Boards up to 1,220 mm wide and 50 kg run over a driven roller conveyor, and this is the body of one roller. The roller turns about an axis 30 mm below the board. A steel hub at each end holds the bearings; the hubs' shoulders are 1,640 mm apart, the bearings' centres 1,821 mm, and the hubs can be turned to suit the bore. A warped board may rest on only two rollers, so count on 250 N at mid-length. The roller is driven by a chain wheel on one hub. Each conveyor has 15, which makes 600 a year.

The axis height settles the diameter at 60 mm. What remains is the wall and the material.

Precision steel tube with a 1.5 mm wall is stock and round enough to run as it comes. Its second moment is π/64 x (60⁴ - 57⁴) = 118,000 mm⁴. With 250 N in the middle it bends 250 x 1,821³ / (48 x 210,000 x 118,000) = 1.3 mm, at a stress of about 29 MPa. A board will not notice that. The thin wall also keeps the tube to about 3.5 kg for the drive and the fitter.

S235 lets the hubs be welded in all round, which carries the chain's torque without pins or keys. So the tube is only sawn square to 1,640 mm, with no holes or threads. It is powder-coated once the hubs are in.

The part in CadQuery (millimetres):

```python
"""Roller tube."""

import cadquery as cq

ROLLER_D = 60
ROLLER_WALL = 1.5
ROLLER_L = 1640

result = (
    cq.Workplane("XY")
    .workplane(offset=-ROLLER_L / 2)
    .circle(ROLLER_D / 2)
    .circle(ROLLER_D / 2 - ROLLER_WALL)
    .extrude(ROLLER_L)
)
```
